Inside a robot's forearm joint, wires in a sleeve pass through a gearbox whose hollow shaft spins at up to 3,500 rpm. Design the guard that keeps them off it.

Take z = 0 at the gearbox's mounting face, positive toward the forearm. The spinning bore is 21 mm from z = 34 to −14, then 20 mm, and ends in a wider recess at z = −62. The guard is held by the forearm's drum: an 18 mm bore through a web from z = 36 to 44, with three M3 threads on a 32 mm circle in the face at 44. Other screw heads begin 24.5 mm from the axis.

The bundle is about 10 mm across, greased, and tied to the elbow at z = −156 and to the forearm at z = 132. Between the ties it twists 180° each way for years. We build 1,500 joints a year.

The sleeved wires rub on this part at every move, so it should be slippery and have no sharp mouth. Acetal suits that and can't short a damaged wire. It is turned from rod.

The stem is 17.96 mm outside. It fits the web's 18 mm bore and stays 1 mm clear of the spinning 20 mm bore all round. A 14 mm bore leaves a 2 mm wall and lets the 10 mm bundle twist freely. The stem runs to z = −66, 4 mm past the end of the rotating parts, and beyond it the sleeve holds the wires together, so no wire can reach them.

A flange 40 mm across and 3 thick lies on the web, inside the ring of other screw heads, and takes the three M3 screws. The bore's mouth there is rounded to 2 mm, and its far edge to 1 mm. A 0.5 mm chamfer would be too sharp for that edge: the guard turns with the forearm, so at full twist the bundle slides about 124° round this mouth, against 53° at the flange. The stem's outer edge has a 0.5 mm chamfer, and 0.5 mm of flat is left between the two.

The part in build123d (millimetres):

```python
"""Cable tube."""

import math
from typing import NamedTuple
from build123d import *

Z = Vector(0, 0, 1)
ORIGIN = (0, 0, 0)
METRIC = {3: (0.5, 3.4, 5.5, 2.5, 6.5), 4: (0.7, 4.5, 7, 3, 8), 5: (0.8, 5.5, 8.5, 4, 10), 6: (1, 6.6, 10, 5, 11),
          8: (1.25, 9, 13, 6, 15), 10: (1.5, 11, 16, 8, 18), 12: (1.75, 13.5, 18, 10, 20), 16: (2, 18, 24, 14, 34)}
WASHERS = {4: (4.3, 9, 0.8), 5: (5.3, 10, 1), 6: (6.4, 12, 1.6), 8: (8.4, 16, 1.6)}  # ISO 7089: bore, outside, thickness


class Bolts(NamedTuple):
    """Like screws: thread, length, clamped thickness, the way to the driver, the seats of the heads, whether these lie on washers, and a fine pitch."""
    size: int
    length: float
    grip: float
    way: Vector
    points: list
    washers: bool = False
    fine: float = 0

    def moved(self, place):
        return self._replace(way=aim(place, self.way), points=[spot(place, p) for p in self.points])

    def within(self, place):
        return self.moved(place.inverse())

    @property
    def pitch(self):
        return self.fine or METRIC[self.size][0]

    @property
    def thread_depth(self):
        return self.length - self.grip + 2 * self.pitch

    @property
    def counterbore(self):
        return WASHERS[self.size][1] + 1 if self.washers else METRIC[self.size][4]

    @property
    def seats(self):
        """The same pattern under the washers, if it has any."""
        t = WASHERS[self.size][2] if self.washers else 0
        return self._replace(grip=self.grip - t, points=[Vector(p) - self.way * t for p in self.points])

    @property
    def mouths(self):
        return [Vector(p) - self.way * self.grip for p in self.points]


def spot(place, point):
    return (place * Pos(*point)).position


def aim(place, way):
    return spot(place, way) - place.position


def polar(radius, angle):
    return radius * math.cos(math.radians(angle)), radius * math.sin(math.radians(angle))


def top(z):
    return Plane.XY.offset(z)


def axial(at, way):
    return Plane(Vector(at), z_dir=way)


def on(plane, points):
    return [plane.from_local_coords(tuple(p[:2])) for p in points]


def ring(plane, circle, count, start=0, centre=(0, 0), only=None):
    places = [polar(circle / 2, start + 360 * k / count) for k in only or range(count)]
    return on(plane, [(centre[0] + u, centre[1] + v) for u, v in places])


LEAD_IN = 0.5
FIT = 0.04
J4_LENGTH = 36
ROLL_WEB = J4_LENGTH + 8
TUBE_D, TUBE_BORE, TUBE_FROM = 18, 14, -66
TUBE_SCREWS = Bolts(3, 8, 3, Z, ring(top(ROLL_WEB + 3), 32, 3))


def corners(points):
    """Each corner (u, v, radius) as the place where its round starts, its middle and its end. A negative radius is a chamfer."""
    out = []
    for before, here, after in zip([points[-1], *points], points, [*points[1:], points[0]]):
        at, radius = Vector(*here[:2]), here[2] if len(here) > 2 else 0
        a, b = (Vector(*before[:2]) - at).normalized(), (Vector(*after[:2]) - at).normalized()
        half = math.acos(max(-1, min(1, a.dot(b)))) / 2
        back = radius / math.tan(half) if radius > 0 else -radius
        middle = at + (a + b).normalized() * (radius / math.sin(half) - radius) if radius > 0 else None
        out.append((at + a * back, middle, at + b * back))
    return out


def anticlockwise(points):
    area = sum(a[0] * b[1] - b[0] * a[1] for a, b in zip(points, [*points[1:], points[0]]))
    return list(points) if area > 0 else list(points)[::-1]


def sketch(points, plane=Plane.XY):
    """A face with straight sides and rounded or chamfered corners."""
    turns, edges = corners(anticlockwise(points)), []
    for (start, middle, end), (following, _, _) in zip(turns, [*turns[1:], turns[0]]):
        if middle is not None:
            edges.append(Edge.make_three_point_arc(start, middle, end))
        elif (end - start).length > 1e-6:
            edges.append(Edge.make_line(start, end))
        if (following - end).length > 1e-6:
            edges.append(Edge.make_line(end, following))
    return Face(Wire(edges)).moved(Location(plane))


def turned(profile, at=ORIGIN, way=Z, mode=Mode.ADD):
    """Revolves (radius, height) corners about an axis."""
    across = axial(at, way).x_dir
    revolve(sketch(profile, Plane(Vector(at), across, across.cross(way))), Axis(Vector(at), way), mode=mode)


def holes(profile, points, way):
    cutter = Solid.revolve(sketch(profile, Plane.XZ), 360, Axis.Z)
    add([cutter.moved(Location(axial(p, way))) for p in points], mode=Mode.SUBTRACT)


def clearance(bolts, sink=0):
    """Cuts the screws' through holes, under counterbores that reach sink above the seats."""
    r, wide, seats = METRIC[bolts.size][1] / 2, bolts.counterbore / 2, bolts.seats
    head = [(wide, 0), (wide, sink), (0, sink)] if sink else [(0, 0)]
    holes([(0, -seats.grip), (r, -seats.grip), (r, 0), *head], seats.points, seats.way)


# Both mouths of the bore are rounded, as the sleeved wires slide round them
TUBE_PROFILE = [(TUBE_BORE / 2, TUBE_FROM, 1), ((TUBE_D - FIT) / 2, TUBE_FROM, -LEAD_IN), ((TUBE_D - FIT) / 2, ROLL_WEB), (20, ROLL_WEB),
                (20, ROLL_WEB + 3, -LEAD_IN), (TUBE_BORE / 2, ROLL_WEB + 3, 2)]

with BuildPart() as guard:
    turned(TUBE_PROFILE)
    clearance(TUBE_SCREWS)

result = guard.part
```
